- Seats a flat toggle latch inside a domed acrylic door, and guides the door onto a pin of the ball's fixed band.
- Datum: a point 984 mm from the ball's centre; z toward that centre, x toward the door's crown. The latch's base lies on z = 0, with M4 screws at x = 20 and 48, y = ±25.
- The door's inside is a sphere of 994 mm radius.
- The pin starts at (13.3, 44.7, 11.6) on the door's seam and points along +x, tipped 34° toward the shell. It is 8 mm thick for 5 mm, has a 5 mm neck from 7.5 to 13 mm, then an 8 mm head.
- Unlatched, the door (20 kg) must drop into the neck and hang. Shut, it may grow 3 mm in radius.
- Eight a year, indoors.

One face is flat, the other spherical, and a lug stands at 56 degrees to the flat one. For eight pieces I sinter that from PA12 powder; milling it would take several set-ups.

The back follows the 994 mm sphere, so the pad is about 10 mm thick near the seam and about 8 at its far corners, and the thin door isn't bent when the four screws are tightened. The pad stops 0.4 mm short of the pin's root plane, so it doesn't hold the seam open.

The lug reaches sideways to the pin. Its slot is 14 by 9 mm, long in the radial direction: 3 mm each way for the door's growth, but only 0.5 mm each side across. The lug is 4.6 mm thick, so it drops into the 5.5 mm neck. If one lug carries the whole door, 200 N on 5 × 4.6 mm is about 9 MPa.

The part in CadQuery (millimetres):

```python
"""Latch pad."""

import math
import cadquery as cq

SHELL_R = 1000
DOOR_WALL = 6
SEAM_X = 555  # where the doors part from the band
SEAM_GAP = 0.2
LATCH_LATITUDE = 34
LATCH_PLANE = 984
BASE_SCREWS = [(x, y) for x in (20, 48) for y in (-25, 25)]
DOOR_PIN_R, DOOR_PIN_TURN = 800, 3.2
SLOT_LUG_T = 5
LUG_W = 24
PIN_SLOT = (14, 9)
DOOR_IN = SHELL_R - DOOR_WALL


def sin(angle):
    return math.sin(math.radians(angle))


def cos(angle):
    return math.cos(math.radians(angle))


def block(x0, x1, y0, y1, z0, z1):
    return cq.Workplane("XY").box(x1 - x0, y1 - y0, z1 - z0, centered=False).translate((x0, y0, z0))


def radial(latitude, turn):
    """The way out from the shell's centre, with the rolling axis along z."""
    return cq.Vector(cos(latitude) * cos(turn), cos(latitude) * sin(turn), sin(latitude))


LATCH_SEAT = cq.Location(
    cq.Plane(
        origin=radial(LATCH_LATITUDE, 0) * LATCH_PLANE,
        xDir=radial(LATCH_LATITUDE + 90, 0),
        normal=radial(LATCH_LATITUDE, 0) * -1,
    )
)
PIN_SEAT = (
    LATCH_SEAT.inverse
    * cq.Location((0, 0, 0), (0, 0, 1), DOOR_PIN_TURN)
    * cq.Location((DOOR_PIN_R, 0, SEAM_X - SEAM_GAP))
)
pin_plane = cq.Plane(PIN_SEAT)
pin_y = PIN_SEAT.toTuple()[0][1]

reach, half, start = max(abs(x) for x, _ in BASE_SCREWS) + 7, BASE_SCREWS[-1][1] + 6, 0.4

lug_profile = (
    cq.Sketch()
    .push([(10, 0)])
    .rect(42, LUG_W)
    .reset()
    .vertices()
    .fillet(6)
    .reset()
    .slot(PIN_SLOT[0] - PIN_SLOT[1], PIN_SLOT[1], mode="s")
)
lug = cq.Workplane(pin_plane).placeSketch(lug_profile).extrude(SLOT_LUG_T)

# the inside of the door, its poles well clear of the pad
door = cq.Workplane(cq.Plane(origin=(0, 0, LATCH_PLANE), xDir=(0, 0, 1), normal=(-1, 0, 0))).sphere(DOOR_IN)

# everything on the door's side of the seam
door_side = cq.Workplane(pin_plane).workplane(offset=start).rect(400, 400).extrude(400)

screw_holes = cq.Workplane("XY", origin=(0, 0, 1)).pushPoints(BASE_SCREWS).circle(4.5 / 2).extrude(-20)

result = (
    block(-reach, reach, -half, half, -12, 0)
    .union(block(-22, 22, 0, pin_y + LUG_W / 2 + 2, -12, 0))
    .union(lug)
    .intersect(door)
    .intersect(door_side)
    .cut(screw_holes)
)
```
